In a pocket watch movement, the third arbor's upper pivot needs a support of its own, which the watchmaker can fit and remove without disturbing the other arbors. Heights are from the plate's train side.

- Arbor: 7.38 mm from the plate's centre. Shoulder at 2.18 mm; pivot 0.22 in diameter, ending at 2.85.
- Plate: brass, 3 mm thick, with a sink of 5.85 mm radius round the arbor for its wheel. The support can stand outside that, toward the plate's rim.
- Under the support: the arbor's leaves reach 2.1 mm, and a neighbouring wheel turns with its top at 2.05.
- Case opening: 20.25 mm radius about the plate's centre. The lid above is no lower than 3.7 mm.
- Side load: up to 1.2 N, at a height of 1.9 mm.
- The pivot is oiled from above, and the part is on show.
- 300 a year.

The support is a cock with one foot, milled from free-cutting brass and nickel-plated. Its foot stands on the plate outside the wheel's sink, and it reaches inward over the arbor. Over the sink it is cut away to 2.2 mm, which clears the leaves by 0.1 and gives the arbor 0.02 mm of shake at this end. The top is at 3.1 mm, so the arm is 0.9 thick.

The pivot hole is 0.24 mm. A 90-degree oil sink, 0.9 across, leaves 0.57 mm of straight bearing, and the pivot's end stands in the oil.

The cock runs out to a radius of 19.7 mm, inside the case opening, which gives a foot about 7 mm long. One M1.2 screw with a sunk head holds it. Two 0.8 mm steady pins, 4.9 mm apart on opposite sides of the screw, bring it back to the same place each time. The bevelled top edge is 0.12 mm.

The model, in FreeCAD:

```python
"""Third cock."""

from math import cos, radians, sin, tan

import FreeCAD as App
import Part
from FreeCAD import Vector


def polar(r, angle, start=(0, 0)):
    return start[0] + r * cos(radians(angle)), start[1] + r * sin(radians(angle))


def along(start, angle, ahead, aside=0):
    return polar(aside, angle + 90, polar(ahead, angle, start))


BEVEL = 0.12
CENTRE_PAIR = (0.205, 64, 8)


def centres(pair):
    return pair[0] * (pair[1] + pair[2]) / 2


THIRD = polar(centres(CENTRE_PAIR), 37)
THIRD_SINK = 5.85
PIVOT = 0.24
OIL_SINK = 0.9
PIN_IN = 1.4
PIN_SEAT = 0.79
BAR_SCREW = (1.2, 4, 2.1, 0.7)
HEAD_ROOM = 0.1
SHANK_ROOM = 0.1
BAR_R, BAR_UNDER, BAR_TOP = 19.7, 2.2, 3.1  # a radius, then two heights
THIRD_WAY = 69
COCK_TIP = 2.1
COCK_FLARE = 2.5
SCREWS = [along(THIRD, THIRD_WAY, 8.9)]
PINS = [along(THIRD, THIRD_WAY, 7, 1.4), along(THIRD, THIRD_WAY, 11, -1.4)]

# A bevelled bar, round at the pivot and trimmed to the rim
wide = COCK_TIP + 25 * tan(radians(COCK_FLARE))
left = Vector(*along(THIRD, THIRD_WAY, 0, COCK_TIP), 0)
tip = Vector(*along(THIRD, THIRD_WAY, -COCK_TIP), 0)
right = Vector(*along(THIRD, THIRD_WAY, 0, -COCK_TIP), 0)
sides = Part.makePolygon([
    right,
    Vector(*along(THIRD, THIRD_WAY, 25, -wide), 0),
    Vector(*along(THIRD, THIRD_WAY, 25, wide), 0),
    left,
])
outline = Part.Wire([Part.Arc(left, tip, right).toShape()] + sides.Edges)
cock = Part.Face(outline).extrude(Vector(0, 0, BAR_TOP))
cock = cock.common(Part.makeCylinder(BAR_R, BAR_TOP))
top_edges = [e for e in cock.Edges if e.CenterOfMass.z > BAR_TOP - 0.01]
cock = cock.makeChamfer(BEVEL, top_edges)

# Cut away underneath over the wheel, with steady pin holes
room = Part.makeCylinder(THIRD_SINK, BAR_UNDER, Vector(*THIRD, 0))
pins = [Part.makeCylinder(PIN_SEAT / 2, PIN_IN + 0.4, Vector(*p, 0)) for p in PINS]
cock = cock.cut(room)
for pin in pins:
    cock = cock.cut(pin)

# Screw hole, then pivot hole with its oil sink
down = Vector(0, 0, -1)
for p in SCREWS:
    top = Vector(*p, BAR_TOP)
    shank = Part.makeCylinder((BAR_SCREW[0] + SHANK_ROOM) / 2, BAR_TOP, top, down)
    head = Part.makeCylinder((BAR_SCREW[2] + HEAD_ROOM) / 2, BAR_SCREW[3], top, down)
    cock = cock.cut(shank).cut(head)
top = Vector(*THIRD, BAR_TOP)
cock = cock.cut(Part.makeCylinder(PIVOT / 2, BAR_TOP, top, down))
cock = cock.cut(Part.makeCone(OIL_SINK / 2, 0, OIL_SINK / 2, top, down))

result = cock
Part.show(result)
```
